Until a fibre plug is first used, its polished ferrule needs a cover that keeps dirt and fingers off. The installer pulls it off by hand and throws it away, so we need one per plug: 2,000,000 a year.

The ferrule is ceramic, 2.499 mm in diameter. A chamfer over its last 0.7 mm narrows it to an end face about 1.7 mm wide. It stands 7.0 mm out from the floor of a round bore that is 4.8 mm wide at the floor and 4.9 mm at its mouth. The plug's front face is 5.2 mm above that floor. Nothing may touch the ferrule's end face or leave residue on it. The cap must stay on in a shaken carton, at any angle.

Soft LDPE grips ceramic without scratching it and strips off its core pin, so the cap is a one-piece moulding with no slides.

The body is 4.2 mm in diameter, which clears the 4.8 mm bore, and its mouth reaches the bore's floor. The 2.6 mm hole is loose on the ferrule. Three small ribs inside do the gripping, each 0.1 mm tight, over some 2.4 mm of the ferrule behind its chamfer. Ribs give way more easily than a full tight bore, so the fit depends less on the moulded size.

The hole is 8.7 mm deep, which leaves more than 1.5 mm of air over the polished face. The head is 5.1 mm in diameter and 2.3 mm high. It starts 2.2 mm ahead of the plug's front, so a fingernail gets under it.

CAD program (CadQuery, mm):

```python
"""Dust cap."""

from math import radians, tan
import cadquery as cq

DRAFT = 0.5
EDGE = 0.15
SLOPE = tan(radians(DRAFT))
FERRULE_D = 2.499
CAP_L = 9.7
CAP_D = 4.2
HEAD_D = 5.1
HEAD_L = 2.3
HEAD_R = 0.8
CAP_BORE, CAP_ROOF, RIB_R, RIB_GRIP, RIB_Z = 2.6, 1.0, 0.3, 0.1, 4.0

neck, r, head, bore = CAP_L - HEAD_L, CAP_D / 2, HEAD_D / 2, CAP_BORE / 2
cap = (
    cq.Workplane("XZ")
    .polyline([
        (bore + EDGE, 0), (r - neck * SLOPE, 0), (r, neck), (head, neck), (head - HEAD_L * SLOPE, CAP_L), (0, CAP_L),
        (0, CAP_L - CAP_ROOF), (bore, CAP_L - CAP_ROOF), (bore, 2 * EDGE),
    ])
    .close()
    .revolve(360, (0, 0, 0), (0, 1, 0))
    .edges(">Z")
    .fillet(HEAD_R)
)

# crush ribs grip the ferrule
ribs = cq.Workplane("XY", origin=(0, 0, RIB_Z)).polarArray(FERRULE_D / 2 - RIB_GRIP + RIB_R, 0, 360, 3)
cap = cap.union(ribs.sphere(RIB_R)).union(ribs.circle(RIB_R).extrude(CAP_L - CAP_ROOF - RIB_Z))

result = cap
```
